Under the head end of a stretcher an oxygen bottle lies crosswise, clamped near one end; this part carries it 294 mm further along. Bottles are 105 to 115 mm in diameter and weigh up to 8 kg, and they slide in lengthwise. The part hangs from the flat underside, 25 mm wide, of a steel tube that runs parallel to the bottle. Count on half the bottle's weight, three times over when the trolley hits a sill: 120 N. One per stretcher makes 2,000 a year.

The bottle is already clamped at one end, so this end needs only a closed loop that it can't jump out of. I use a ring sawn 25 mm long from 130 x 4 mild steel tube. Its 122 mm bore passes the largest bottle with 7 mm to spare, which also allows for a bottle that the clamp holds slightly out of line.

With 120 N hanging in it, the ring bends by about 0.32 × 120 × 63 = 2.4 N·m. A section 25 wide and 4 thick has 67 mm³, so the stress is 36 MPa.

The ring touches the tube above along its full 25 mm, with room for a weld on both sides. It has no holes or moving parts, and it is powder coated with the frame.

The model, in FreeCAD:

```python
"""Cylinder ring."""

import FreeCAD as App
import Part
from FreeCAD import Vector

RING = (130, 4)

diameter, wall = RING
base = Vector(0, 0, -12.5)
outer = Part.makeCylinder(diameter / 2, 25, base)
inner = Part.makeCylinder(diameter / 2 - wall, 25, base)
result = outer.cut(inner)
Part.show(result)
```
